Inside a robot's upper arm, a 42 mm stepper drives the elbow by a belt. This piece carries the motor off the arm's side plate and moves with it to tension the belt.

- Datum: the motor's axis and front face; up is toward the elbow.
- The side plate's inner face is 17 mm in front of the motor. Four M3 screws on a 31 mm square come through slots in it and thread into the motor.
- The motor's pilot is 22 mm across and 2 mm high.
- The pinion, 16 mm across, starts 2.5 mm from the motor's face. The 6 mm belt is centred at 7 mm and runs upward, spreading to 9 mm either side of the axis.
- Cross blocks lie 22 mm below the axis and 23.5 mm above. At least 2 mm of slide is needed between them.
- The side plate's edges are 23 mm to either side.
- Belt pull: up to about 70 N, upward.
- Quantity: 150 a year.

The belt needs depth between motor and side plate, and the screws need something solid to clamp across it. One block, 45 × 42.5 mm and the full 17 mm thick, does both. The screws squeeze it between plate and motor, so the 70 N of belt pull is held by friction over broad faces.

Its height leaves 1 mm below and 2 mm above, 3 mm of slide in all. A 22.3 mm bore centres the motor by its pilot and clears the pinion. From the axis upward a channel 20 mm wide lets both runs of the belt out. Beside it 12.5 mm of material remains each side for the upper screws, and a 2.5 mm floor against the motor ties the two sides together.

It is printed in PETG, which stands the motor's warmth, with the motor's face on the bed. The bore then prints round, the channel is open at the top, and no supports are needed.

The model, in CadQuery:

```python
"""Motor plate, drawn in the upper arm's frame: the origin is on the shoulder's axis and z runs up to the elbow.

The motor's axis lies along y at x = 0, z = 35.5; its front face is at y = -22 and looks toward -y.
"""

import cadquery as cq

PLAY = 0.3  # on the diameter of the printed bore, round the motor's pilot
LEAD_IN = 0.4
CLEAR = {2: 2.4, 2.5: 2.9, 3: 3.4, 4: 4.5}
STEPPERS = {57: (56.4, 76, 47.14, 4, 38.1, 1.6, 8, 24), 42: (42, 40, 31, 3, 22, 2, 5, 24),
            28: (28, 30, 23, 2.5, 22, 2, 5, 20), 20: (20, 34, 16, 2, 15, 1.5, 4, 22)}
ARM_NEAR = -39
HUB_TOP = 13.5
ELBOW_MOTOR, ELBOW_MOTOR_Y, ELBOW_SLIDE, MOTOR_PLATE_HALF = (0, 35.5), -22, 2, 22.5
ELBOW_PINION_Y = -24.5
BRIDGE_Z = (59, 92)

bottom, top = HUB_TOP + ELBOW_SLIDE / 2, BRIDGE_Z[0] - ELBOW_SLIDE
bore = STEPPERS[42][4] + PLAY
pitch = STEPPERS[42][2]

motor_face = cq.Workplane("ZX", origin=(ELBOW_MOTOR[0], ELBOW_MOTOR_Y, ELBOW_MOTOR[1]))

# the belt's way
belt_way = (
    cq.Workplane("XY")
    .box(20, ELBOW_PINION_Y - ARM_NEAR, top - ELBOW_MOTOR[1], centered=(True, False, False))
    .translate((0, ARM_NEAR, ELBOW_MOTOR[1]))
)

plate = (
    cq.Workplane("XY")
    .box(2 * MOTOR_PLATE_HALF, ELBOW_MOTOR_Y - ARM_NEAR, top - bottom, centered=(True, False, False))
    .translate((0, ARM_NEAR, bottom))
    .edges("|Y")
    .chamfer(1)
    .copyWorkplane(motor_face)
    .pushPoints([(0, 0)])
    .cskHole(bore, bore + 2 * LEAD_IN, 90)
    .cut(belt_way)
    .copyWorkplane(motor_face)
    .rarray(pitch, pitch, 2, 2)
    .hole(CLEAR[3])
)

result = plate
```
